A rover's 1.2 kg battery, 151 x 65 x 94 mm with its long side across and its lower edges rounded to 2 mm, stands on a thin sheet floor and must not slide when a wheel hits a kerb, which pushes it fore or aft with about 14 N. From the battery's centre on the floor (x across, y rearward), a 30 mm wide strap centred at y -10 goes over it; the strap's feet reach from x 77 to 101 on each side and are held by M4 screws at x ±91 into nuts in the floor. Other equipment begins at y -39 and 45, the inside is dry, and two cradles are made a year.

The strap holds the battery down and limits it sideways, so what is missing is a stop fore and aft. A channel of 1.9 mm 5052 gives that with two bends: a base with a wall, 25 mm high, in front of and behind the battery. Each wall leaves 0.5 mm of play, so the battery drops in by hand. Outside, the channel is 69.8 mm wide and fits between the neighbours.

The base is 201.8 mm long, so it also lies under the strap's feet. The strap's two screws then clamp the cradle to the floor through 4.5 mm holes, and it needs no fastening of its own. Battery and feet stand on the same sheet, so the strap's height does not depend on the cradle's thickness. The base also spreads the battery's weight over the thin floor.

The model, in FreeCAD:

```python
"""Battery cradle. Under the battery and the strap's feet; its walls stop the battery fore and aft"""

import FreeCAD as App
import Part
from FreeCAD import Vector

SHEET = 1.9
BEND_R = SHEET
CLEAR = {3: 3.4, 4: 4.5, 5: 5.5, 6: 6.6, 8: 9.0}
BATTERY, BATTERY_Y = (151, 65, 94), 80
CRADLE_H, CRADLE_PLAY = 25, 0.5
STRAP_Y = BATTERY_Y - 10
STRAP_FOOT = 22
STRAP_X = BATTERY[0] / 2 + 1.5
STRAP_SCREWS = [(s * (STRAP_X + 14), 0) for s in (-1, 1)]
CRADLE_L, CRADLE_W = 2 * (STRAP_X + SHEET + STRAP_FOOT), BATTERY[1] + 2 * (CRADLE_PLAY + SHEET)
CRADLE_HOLES = [(x, STRAP_Y - BATTERY_Y) for x, _ in STRAP_SCREWS]


def holes(shape, plane, points, d, depth, mouth=0):
    """Holes into the plane, at (x, y) of that plane; mouth: the diameter of a 90 degree countersink."""
    tools = []
    for x, y in points:
        tools.append(Part.makeCylinder(d / 2, depth, Vector(x, y, -depth)))
        if mouth:
            sink = (mouth - d) / 2
            tools.append(Part.makeCone(d / 2, mouth / 2, sink, Vector(x, y, -sink)))
    return shape.cut([tool.transformed(plane.toMatrix()) for tool in tools])


def trough(width, bottom, radius):
    """Block along x from bottom up to CRADLE_H, its two long lower edges rounded."""
    block = Part.makeBox(CRADLE_L, width, CRADLE_H - bottom, Vector(-CRADLE_L / 2, -width / 2, bottom))
    edges = [e for e in block.Edges
             if abs(e.CenterOfMass.z - bottom) < 0.01 and abs(e.CenterOfMass.x) < 0.01]
    return block.makeFillet(radius, edges)


cradle = trough(CRADLE_W, 0, BEND_R + SHEET).cut(trough(CRADLE_W - 2 * SHEET, SHEET, BEND_R))
cradle = holes(cradle, App.Placement(Vector(0, 0, SHEET), App.Rotation()), CRADLE_HOLES, CLEAR[4], SHEET)

result = cradle
Part.show(result)
```
